A cantilevered arm in a liquid handler needs a piece that joins it to the carriage behind. From the arm's middle line, x right and z up, the flat carriage has M4 threads at x −28 and 34, z −20 and 22, and 3 mm dowels standing out 4 mm at the same x, z 1. In front, the arm's beam has M5 threads at x −11.5, z −21 and 19, with its top at z 26.5. A motor plate 10.5 thick, its underside at z −39, has M4 threads at x −14 and 30, z −33.75. The piece also carries a rubber buffer with an M4 stud at (15.5, −6) and a sensor with an M3 screw at (22.8, 11), and lets a 2.5 mm flag pass at (12.3, 11). Probes push up with 45 N, 381 mm before the carriage and 70 right of the dowels' middle. Yearly need: 150.

Everything meets on two parallel planes, so this is a flat plate, milled from 6061 in two set-ups and anodised. The load is 45 × 381 = 17 N m. Pivoting about the beam's top, it pulls about 350 N on the lower M5 screw. Pivoting about the plate's upper edge, it pulls about 160 N on each lower M4 in the carriage. Both are small for such screws.

The plate is 8 mm thick. The beam's screws and the motor plate's enter from behind with sunk heads, which keep the rear face flat against the carriage; under an M5 head about 5 mm of metal remains. The four M4 carriage screws enter from the front, so the built arm comes off without being taken apart.

A round 3.02 mm hole at x −28 and a slot at x 34 take the dowels and set the arm square. Two round holes would leave 0.02 mm of play, but two pitches of 62, each milled to ±0.02, can differ by 0.04, and then the arm would not go on. So the slot runs along x, 3.02 high and 3.2 long. Both open to 3.8 mm on the rear face, as a lead-in where the dowels enter. The sideways offset makes 3.2 N m, or 51 N on dowels 62 apart; with half of the push itself, the right one carries 73 N, which is small for a 3 mm dowel. The flag gets a 3.5 mm hole. The outline, 74 by 72, takes in all the fixings.

The part in CadQuery (millimetres):

```python
"""Y root."""

import cadquery as cq

CLEAR = {3: 3.4, 4: 4.5, 5: 5.5, 6: 6.6}
SUNK_HEAD = 2.24  # ISO 10642: head over thread
LEAD_IN, PRESS = 0.4, 0.02  # PRESS: here, how much larger a hole is than the dowel in it
DOWEL_D = 3
DOWEL_SLOT = 3.2  # length of the right dowel's slot, which takes up the scatter of the pitches
FLAG_CLEAR = 3.5
FORK_SCREW = 10.5

BEAM_LEFT = -19.5
BEAM_FACE = -3.5
BEAM_LOW = -28.5
BEAM_TOP = 26.5
BEAM_X, BEAM_Z = (BEAM_LEFT + BEAM_FACE) / 2, (BEAM_LOW + BEAM_TOP) / 2
BEAM_PORTS = [(BEAM_Z + z, BEAM_X) for z in (-20, 20)]  # (z, x), as seen from behind
ROOT_T, ROOT_XS = 8, (-28, 34)
ROOT_SCREWS = [(x, z) for x in ROOT_XS for z in (-20, 22)]
ROOT_DOWEL_Z = 1
Y_RAIL_Z = 4
Y_BELT_X = 8
Y_PLATE_T = 10.5
Y_PLATE_SCREWS = (-22, 22)
Y_BUFFER, Y_FORK = (15.5, Y_RAIL_Z - 10), (12.3, Y_RAIL_Z + 7)  # the buffer's stud, and the hole that the flag passes

Y_PLATE_BOLTS = [(BEAM_LOW - Y_PLATE_T / 2, Y_BELT_X + x) for x in Y_PLATE_SCREWS]  # (z, x)

x0, x1 = -34, 40
z0, z1 = BEAM_LOW - Y_PLATE_T, 33

front = cq.Workplane("XZ")
back = cq.Workplane("ZX", origin=(0, ROOT_T, 0))  # local x is z, local y is x

root = (
    front.moveTo((x0 + x1) / 2, (z0 + z1) / 2)
    .rect(x1 - x0, z1 - z0)
    .extrude(-ROOT_T)
    .edges("|Y")
    .fillet(4)
)

root = (
    root.copyWorkplane(back)
    .pushPoints(BEAM_PORTS)
    .cskHole(CLEAR[5], SUNK_HEAD * 5, 90)
    .copyWorkplane(back)
    .pushPoints(Y_PLATE_BOLTS)
    .cskHole(CLEAR[4], SUNK_HEAD * 4, 90)
)

root = root.copyWorkplane(front).pushPoints(ROOT_SCREWS).hole(CLEAR[4])

# the dowels enter from behind
left, right = ROOT_XS
dowel_hole = DOWEL_D + PRESS
mouth = dowel_hole / 2 + LEAD_IN  # as wide as that of the round hole
root = (
    root.copyWorkplane(back)
    .pushPoints([(ROOT_DOWEL_Z, left)])
    .cskHole(dowel_hole, 2 * mouth, 90)
    .copyWorkplane(back)
    .pushPoints([(ROOT_DOWEL_Z, right)])
    .slot2D(DOWEL_SLOT, dowel_hole, 90)
    .cutThruAll()
    .cut(
        cq.Workplane(
            obj=cq.Solid.makeCone(
                mouth,
                0,
                mouth,
                pnt=cq.Vector(right, ROOT_T, ROOT_DOWEL_Z),
                dir=cq.Vector(0, -1, 0),
            )
        )
    )
)

root = (
    root.copyWorkplane(front)
    .pushPoints([Y_BUFFER])
    .hole(4)
    .copyWorkplane(front)
    .pushPoints([(Y_FORK[0] + FORK_SCREW, Y_FORK[1])])
    .hole(3)
    .copyWorkplane(front)
    .pushPoints([Y_FORK])
    .hole(FLAG_CLEAR)
)

result = root
```
